Rain gets past a mower's stop button, so its key board needs a roof of its own. Datum: the board's middle, z = 0 on its top face.

- Board: 100 x 80 x 1.6 mm, parts up to 2 mm high except under the keys; potted from below with 3.5 mm of resin.
- Key mat: frame 78 x 23 mm with 4 mm corners, centred on (0, 27), wall 1.6 mm thick with its foot at z = 4. It must seal; the switches below stand 5 mm high.
- Stop cap, centred on (0, -15): four posts strike at z = 4, at (±20, -36.3) and (±20, 6.3), with 100 N in all. Its spring, 7 mm across, stands at z = 4. Its magnets come down to z = 5.7 at x = ±22 and work switches on the board.
- Posts of the top cover end at z = -2.6, at (±58, ±33), for 2.9 mm screws from below.
- Posts of the lid underneath, 4.2 mm across, end at z = -5.7 below the four spots where the stop cap strikes.
- 60,000 a year.

The stop signal must cross the roof without a hole, so the roof has to be thin and non-magnetic. At 1.7 mm it leaves 2.3 mm of room over the board and 1.7 mm under the pressed magnets. The tallest parts are 2 mm high, which leaves them a gap of 0.3 mm; under a roof as thick as the 2 mm side walls they would have none.

A slap on the cap puts 25 N on each post. Under each landing spot a 3.4 mm pillar leads that to the board and the resin behind it, so the roof does not bend. Should the resin give by 0.6 mm, it lands on the lid's posts.

The key mat's wall stands in a groove 1.3 mm wide and 3 mm deep, between two raised lips, which squeezes its 1.6 mm by 19%. Inside it the roof is open for the switches. A short collar centres the spring.

The board goes in from below against a narrow ledge, with about 0.2 mm of play a side, and the 2 mm side walls hold the resin while it sets. Glass-filled PA6 is stiff, and nylon bonds well to polyurethane resin. Ears 2.5 mm thick take the screws, and a two-plate mould forms it all.

The model, in build123d:

```python
"""Key housing. A roof over the key board, which sheds the rain that passes the stop cap.

Drawn where it stands in the mower: the brief's datum lies at (-11, 213, 256.5).
"""

import math
from build123d import *

CUT = Mode.SUBTRACT
DRAFT = 1
SMALL_CLEAR = 3.3
CONTROLS_X = -11
STOP_Y = 198
STOP_POSTS = [(x, y) for x in (-20, 20) for y in (-21.3, 21.3)]  # they land on the key housing, over posts of the lid
KEY_Y = 240
KEY_PITCH = 26
KEY_SIZE = (17, 14, 5)
KEY_BOARD_Z, KEY_BOARD_AT, KEY_BOARD = 256.5, (CONTROLS_X, 213), (100, 80)  # top face, middle and size
KEY_ROOM, KEY_ROOF, KEY_WALL, POTTING = 2.3, 1.7, 2, 3.5  # room over the key board (its parts are up to 2 high), roof and wall of its housing, resin under it
KEY_EARS, KEY_EAR_T = [(x, y) for x in (-58, 58) for y in (-33, 33)], 2.5
MAT_WALL, MAT_GROOVE = 1.6, (1.3, 3)  # the key mat's frame is squeezed by 19% in a groove of this width and depth
STOP_SPRING_D = 7
PCB = 1.6


def slope(degrees):
    return math.tan(math.radians(degrees))


def oblong(w, h, r, x=0, y=0):
    return [(x - w / 2, y - h / 2, r), (x + w / 2, y - h / 2, r), (x + w / 2, y + h / 2, r), (x - w / 2, y + h / 2, r)]


def outline(corners, inset=0, z=0):
    """A counter-clockwise polygon of (x, y, radius), moved inward by inset; z is a height or a function of x and y."""
    points, arcs = [Vector(c[0], c[1]) for c in corners], []
    for k, p in enumerate(points):
        a, b = (p - points[k - 1]).normalized(), (points[(k + 1) % len(points)] - p).normalized()
        turn = math.atan2(a.cross(b).Z, a.dot(b))
        left = Vector(-a.Y - b.Y, a.X + b.X) / (1 + a.dot(b))
        tip, r = p + left * inset, max(corners[k][2] - math.copysign(1, turn) * inset, 0.3) if corners[k][2] else 0
        run = r * math.tan(abs(turn) / 2)
        arcs.append((tip - a * run, tip + left.normalized() * math.copysign(r / math.cos(turn / 2) - r, turn), tip + b * run))
    arcs = [[Vector(p.X, p.Y, z(p.X, p.Y) if callable(z) else z) for p in arc] for arc in arcs]
    edges = []
    for k, arc in enumerate(arcs):
        edges += [Edge.make_three_point_arc(*arc)] if corners[k][2] else []
        edges.append(Edge.make_line(arc[2], arcs[(k + 1) % len(arcs)][0]))
    return Wire(edges)


def ruled(wires, at=Plane.XY):
    return Solid.make_loft([at * w for w in wires], ruled=True)


def drafted(corners, z0, z1, inset=0, draft=DRAFT, at=Plane.XY):
    """A block on that outline at z0, which narrows toward z1 (a negative draft widens)."""
    if not draft:
        return Solid.extrude(Face(at * outline(corners, inset, z0)), at.z_dir * (z1 - z0))
    return ruled([outline(corners, inset, z0), outline(corners, inset + abs(z1 - z0) * slope(draft), z1)], at)


def pin(xy, z0, z1, d, draft=0, at=Plane.XY):
    """A round pin of diameter d at z0, which narrows toward z1 (a negative draft widens)."""
    base = Plane(at.from_local_coords((xy[0], xy[1], z0)), x_dir=at.y_dir, z_dir=at.z_dir * math.copysign(1, z1 - z0))
    high = abs(z1 - z0)
    return Solid.make_cone(d / 2, d / 2 - high * slope(draft), high, base) if draft else Solid.make_cylinder(d / 2, high, base)


KEY_POSTS = [(KEY_BOARD_AT[0] + x, KEY_BOARD_AT[1] + y) for x, y in KEY_EARS]
KEY_FOOT_Z, KEY_ROOF_Z = KEY_BOARD_Z - PCB - POTTING, KEY_BOARD_Z + KEY_ROOM + KEY_ROOF
KEY_POST_Z = KEY_FOOT_Z + KEY_EAR_T
MAT_FRAME = (2 * KEY_PITCH + KEY_SIZE[0] + 9, KEY_SIZE[1] + 9, 4)


def key_pocket(top):
    return drafted(oblong(*KEY_BOARD, 2, *KEY_BOARD_AT), KEY_FOOT_Z, top, -0.3)


def around(middle, spots):
    return [(middle[0] + x, middle[1] + y) for x, y in spots]


plan, frame, stop = oblong(*KEY_BOARD, 2, *KEY_BOARD_AT), oblong(*MAT_FRAME, CONTROLS_X, KEY_Y), (CONTROLS_X, STOP_Y)
lip, aside = KEY_ROOF_Z + MAT_GROOVE[1], (MAT_WALL - MAT_GROOVE[0]) / 2
with BuildPart() as groove:
    add(drafted(frame, KEY_ROOF_Z, lip + 1, aside, -0.5))
    add(drafted(frame, KEY_ROOF_Z, lip + 1, MAT_WALL - aside, 0.5), mode=CUT)
with BuildPart() as housing:
    add(drafted(plan, KEY_FOOT_Z, KEY_ROOF_Z, -0.3 - KEY_WALL))
    add([drafted(oblong(2 * x + 10, 10, 4.5, KEY_BOARD_AT[0], KEY_BOARD_AT[1] + y), KEY_FOOT_Z, KEY_POST_Z) for x, y in KEY_EARS if x > 0])
    add([drafted(frame, KEY_ROOF_Z, lip, -1.5), pin(stop, KEY_ROOF_Z, KEY_ROOF_Z + 3.5, STOP_SPRING_D + 3.4, DRAFT)])
    add([key_pocket(KEY_BOARD_Z), drafted(plan, KEY_BOARD_Z, KEY_BOARD_Z + KEY_ROOM, 1.2)], mode=CUT)
    add([pin(p, KEY_BOARD_Z, KEY_ROOF_Z - 1, 3.4, -DRAFT) for p in around(stop, STOP_POSTS)])
    add([groove.part, drafted(frame, KEY_BOARD_Z, lip + 1, MAT_WALL + 1.4), pin(stop, KEY_ROOF_Z, KEY_ROOF_Z + 4, STOP_SPRING_D + 0.4, -3)], mode=CUT)
    add([pin(p, KEY_FOOT_Z, KEY_POST_Z, SMALL_CLEAR, -DRAFT) for p in KEY_POSTS], mode=CUT)

result = housing.part
```
